- Holds an 18 g motor in the open neck of a plastic gearbox, without rattle. It goes on by hand and must come off again for a new motor.
- Datum: the gearbox's output shaft; X runs along the motor's axis.
- The motor's rear face is at X 50.95, with a 10 mm round boss, 2.3 mm long, in its middle.
- The neck has two flat sides, 8.7 mm from the axis, ending at X 36.8.
- Each side has a hook, 4.4 mm wide. It catches at X 31.2, has a lip that reaches on to X 30.4, leaves 10 mm from the axis to its underside, and meets the neck again at X 34.4.
- Two solder tags near X 48 must stay reachable: their eyes are 7.6 mm to either side of the axis.
- Height available: 22.5 mm. Indoor use.
- 100,000 a year.

LDPE suits a part that has to stretch over two hooks by hand and pull afterwards. The strap is a U, injection-moulded along its legs, with a slide for each eye.

**Pull.** The eyes end at X 31.6, 0.4 mm short of the hooks' throats. Over a leg of about 20 mm that is 2% of stretch, which presses the motor against its seat. To go on, each eye must first pass the hook's lip at X 30.4: 1.2 mm, or up to 6%, for a moment, which LDPE bears. LDPE relaxes, so part of this pull fades with time.

**Section.** The legs are 1 mm thick with their inner faces 8.85 mm from the axis. They slip over the neck at 8.7 and under the hooks at 10.

**Eyes.** They are 5 mm wide for the 4.4 mm hooks. The tabs round them widen to 10.6 mm, which leaves 2.7 mm of material on each side.

**Back.** A 15.6 mm ring with a 10.2 mm hole centres on the motor's boss. The band beside it is only about 8 mm wide, so the solder tags stay free.

The model, in FreeCAD:

```python
"""Motor strap."""

import FreeCAD as App
import Part
from FreeCAD import Vector
from math import radians, tan

FINE_DRAFT = 0.6
LEAD_IN = 0.3
BOX_FRONT = 25.8
BOX_H = 22.5
MOTOR_PLAY = 0.1
HOOK_THROAT = 31.2
MOTOR_X = BOX_FRONT + 0.15
MOTOR_L = 25
TAIL_D = 10
STRAP_T, STRAP_W, STRAP_TIP, STRAP_BEND, STRAP_RING = 1, 8.4, 28.2, 3, 15.6
STRAP_LEG, STRAP_EYE_END, STRAP_EYE_W = 8.85, 38, 5
STRAP_TAB_W, STRAP_TAB_END, STRAP_TAB_R = 10.6, 41, 1.5
STRAP_STRETCH = 0.4  # the eyes end this far short of the hooks' throats, so the stretched legs pull the motor against its seat
STRAP_END = MOTOR_X + MOTOR_L


def lean(height, angle=FINE_DRAFT):
    return height * tan(radians(angle))


def strap_bow(grow):
    """The strap seen from its edge, filled: its inside (grow = 0) or its outside."""
    end, leg = STRAP_END + grow, STRAP_LEG + grow
    narrow = leg - lean(end - STRAP_TIP)
    points = [Vector(x, -STRAP_RING, z) for x, z in
              ((STRAP_TIP, -leg), (end, -narrow), (end, narrow), (STRAP_TIP, leg))]
    bow = Part.Face(Part.makePolygon(points + points[:1])).extrude(Vector(0, 2 * STRAP_RING, 0))
    bends = [e for e in bow.Edges if e.BoundBox.YLength > STRAP_RING and e.CenterOfMass.x > end - 0.01]
    return bow.makeFillet(STRAP_BEND + grow, bends)


def strap_outside():
    end = STRAP_END + STRAP_T
    edge = [(x, width / 2 - lean(x - STRAP_TIP)) for x, width in
            ((STRAP_TIP, STRAP_TAB_W), (STRAP_TAB_END, STRAP_TAB_W), (STRAP_TAB_END + STRAP_T, STRAP_W), (end, STRAP_W))]
    points = [Vector(x, -y, -BOX_H) for x, y in edge] + [Vector(x, y, -BOX_H) for x, y in edge[::-1]]
    plan = Part.Face(Part.makePolygon(points + points[:1])).extrude(Vector(0, 0, 2 * BOX_H))
    corners = [e for e in plan.Edges if e.BoundBox.ZLength > BOX_H and e.CenterOfMass.x < STRAP_TIP + 0.01]
    plan = plan.makeFillet(STRAP_TAB_R, corners)
    ring = Part.makeCone(STRAP_RING / 2 + lean(end - STRAP_TIP), STRAP_RING / 2, end - STRAP_TIP,
                         Vector(STRAP_TIP, 0, 0), Vector(1, 0, 0))
    return plan.fuse(ring).removeSplitter().common(strap_bow(STRAP_T))


def strap_eye():
    length = STRAP_EYE_END - HOOK_THROAT - STRAP_STRETCH
    eye = Part.makeBox(length, STRAP_EYE_W, 2 * BOX_H, Vector(STRAP_EYE_END - length, -STRAP_EYE_W / 2, -BOX_H))
    return eye.makeFillet(LEAD_IN, [e for e in eye.Edges if e.BoundBox.ZLength > BOX_H])


def make_motor_strap():
    strap = strap_outside().cut(strap_bow(0))
    tail = Part.makeCylinder(TAIL_D / 2 + MOTOR_PLAY, 4 * STRAP_T,
                             Vector(STRAP_END - 2 * STRAP_T, 0, 0), Vector(1, 0, 0))
    return strap.cut(tail).cut(strap_eye()).removeSplitter()


result = make_motor_strap()
Part.show(result)
```
